Eight of these levers, in two groups of four at 8.1 mm pitch, carry the 2000 A of one contact cell in an air circuit breaker, and each may see about 20 kA at the peak of a fault. Each rocks on a 10 mm steel pin, the datum: 33 mm above it a contact tip 14 high and 7.5 wide is brazed to a face 10.5 mm behind the pin, and a 49 N coil spring, 7.6 mm in diameter, pushes from the front at the same height, its end 2 mm ahead of the pin. A braid with a 12×7.4 mm end is brazed on from below, 40 mm under the pin and 0.5 mm behind it, and with the contacts open a rib 37 mm below and 11 mm ahead of the pin must stop the lever after 5.4°; yearly need is 64,000.

The finger is at once conductor and lever, so it is copper, blanked from 7.94 mm strip. That leaves 0.16 mm between neighbours at 8.1 mm pitch, and a constant thickness suits a die at 64,000 a year. The 10.1 mm pin hole is drilled afterwards, and the finger is silvered.

The section is smallest beside that hole. The body is widened to 21.5 mm there, which leaves 11.4 mm of copper: 250 A / (7.94 × 11.4) = 2.8 A/mm². Above and below it narrows to about 14.5 mm.

The spring sits in a notch 2 mm deep, which keeps it from sliding along the finger. It lies level with the tip, so its full 49 N reaches the contact. The heel is 14.5 mm wide, enough for the braid's 12 mm end. Its front edge is placed to meet the rib after 5.4°, which gives the tip 33 × tan 5.4° = 3.1 mm of spring travel.

The model, in OpenSCAD:

```openscad
// Main finger.

$fn = 96;

CAM_T = 7.94;
UPPER_Z = 225;
CONTACT_Y = 103;
MOVING_TIP_T = 3.5;
FINGER_PIN = [89, 192];
FINGER_EYE = 10.1;
NOTCH_Y = 87;
HEEL_Z = 152;
HEEL_STOP = [78, 155];
MAIN_WIPE = 5.4;

function turned(point, pivot, angle) =
    let (d = point - pivot)
    pivot + [d.x * cos(angle) - d.y * sin(angle), d.x * sin(angle) + d.y * cos(angle)];

function unit(v) = v / norm(v);

// Arc of radius r that rounds the corner p between its neighbours a and b.
function rounded(a, p, b, r) =
    let (
        u = unit(a - p),
        v = unit(b - p),
        half = acos(u * v) / 2,
        centre = p + unit(u + v) * r / sin(half),
        start = p + u * r / tan(half) - centre,
        from = atan2(start.y, start.x),
        sweep = sign(cross(v, u)) * (180 - 2 * half),
        steps = max(4, ceil($fn * abs(sweep) / 360))
    )
    [for (i = [0 : steps]) centre + r * [cos(from + sweep * i / steps), sin(from + sweep * i / steps)]];

// A polygon; the third number rounds that corner.
module outline(corners) {
    n = len(corners);
    points = [for (c = corners) [c.x, c.y]];
    polygon([
        for (i = [0 : n - 1])
            each corners[i].z > 0
                ? rounded(points[(i + n - 1) % n], points[i], points[(i + 1) % n], corners[i].z)
                : [points[i]]
    ]);
}

wipe = MAIN_WIPE;
head = [[CONTACT_Y - MOVING_TIP_T, 237, 4], [NOTCH_Y - 2, 237, 4]];

back = CONTACT_Y - MOVING_TIP_T;
stop = turned(HEEL_STOP, FINGER_PIN, wipe).x;
eye = FINGER_PIN.y;
notch = [
    [NOTCH_Y - 2, UPPER_Z + 6, 1],
    [NOTCH_Y, UPPER_Z + 4.4, 1],
    [NOTCH_Y, UPPER_Z - 4.4, 1],
    [NOTCH_Y - 2, UPPER_Z - 6, 1]
];
corners = [
    [stop, HEEL_Z, 0],
    [96, HEEL_Z, 0],
    [back, 172, 10],
    each head,
    each notch,
    [NOTCH_Y - 2, eye + 18, 10],
    [78, eye + 6, 8],
    [78, eye - 6, 8],
    [stop, eye - 20, 8]
];

// Plate in the YZ plane, from x = 0, with the pin's eye at the origin.
rotate([90, 0, 90])
    linear_extrude(CAM_T)
        difference() {
            translate(-FINGER_PIN) outline(corners);
            circle(d = FINGER_EYE);
        }
```
